The speed pickup of a servo motor is a small three-phase generator, and this is one sheet of its stator. The stack is 12 mm long and is glued into a 56 mm bore.

A six-pole magnet ring of 31 mm diameter turns on the same axis, at up to 2,000 rpm, so the flux changes at 100 Hz. The drive reads the voltage as speed, so losses and ripple should be low.

Each phase has 414 turns of 0.28 mm enamelled wire, wound in from the bore. The slots get a thin coat of insulating powder first. The pickup may reach 120 °C. 6,000 motors a year, and as many sheets in each as the stack needs.

Alternating flux calls for thin sheets, so I use 0.5 mm M400-50A, 24 to a stack. That is 144,000 a year, enough for a progressive die.

Three phases and six poles give 18 slots, one for each phase under each pole. The outside is 55.96 mm for a film of glue, and the 32 mm bore leaves 0.5 mm round the magnets.

A slot widens outward, from 3 mm to 4.2 mm, so that the teeth stay about 3.4 mm wide along their length. Behind the slots 4.2 mm of iron remain. Each slot has about 23 mm² for 138 wires, which hold 8.5 mm² of copper. That leaves room for powder and for winding by hand. The mouths are 1.5 mm wide: the wire slips in easily, and the gap in the bore stays small.

CAD program (CadQuery, mm):

```python
"""Tacho lamination."""

from math import asin, cos, sin
import cadquery as cq

SLIP = 0.04  # play of glued and clamped seats
TACHO_SHEET = 0.5
TACHO_D = 56
TACHO_BORE = 32
TACHO_SLOTS, TACHO_SLOT_TOP, TACHO_SLOT_FOOT, TACHO_MOUTH = 18, (18.3, 1.5), (21.7, 2.1), 1.5


def tangent_points(near, far):
    """Where the flank of a pear-shaped slot meets its two round ends."""
    lean = asin((far[1] - near[1]) / (far[0] - near[0]))
    return [(x - r * sin(lean), r * cos(lean)) for x, r in (near, far)]


def pear(near, far):
    """A slot along X between two round ends, each (centre, radius)."""
    (x0, y0), (x1, y1) = tangent_points(near, far)
    return (
        cq.Workplane("XY")
        .moveTo(x0, -y0)
        .lineTo(x1, -y1)
        .threePointArc((far[0] + far[1], 0), (x1, y1))
        .lineTo(x0, y0)
        .threePointArc((near[0] - near[1], 0), (x0, -y0))
        .close()
    )


def slotted_sheet(outside, bore, count, top, foot, mouth, thickness):
    opening = (
        cq.Workplane("XY")
        .center(bore / 2, 0)
        .rect(2 * top[0] - bore, mouth)
        .extrude(thickness)
    )
    slot = pear(top, foot).extrude(thickness).union(opening).val()
    slots = (
        cq.Workplane("XY")
        .polarArray(0, 0, 360, count)
        .eachpoint(lambda loc: slot.moved(loc))
    )
    return (
        cq.Workplane("XY")
        .circle(outside / 2)
        .circle(bore / 2)
        .extrude(thickness)
        .cut(slots)
    )


result = slotted_sheet(
    TACHO_D - SLIP, TACHO_BORE, TACHO_SLOTS, TACHO_SLOT_TOP, TACHO_SLOT_FOOT, TACHO_MOUTH, TACHO_SHEET
)
```
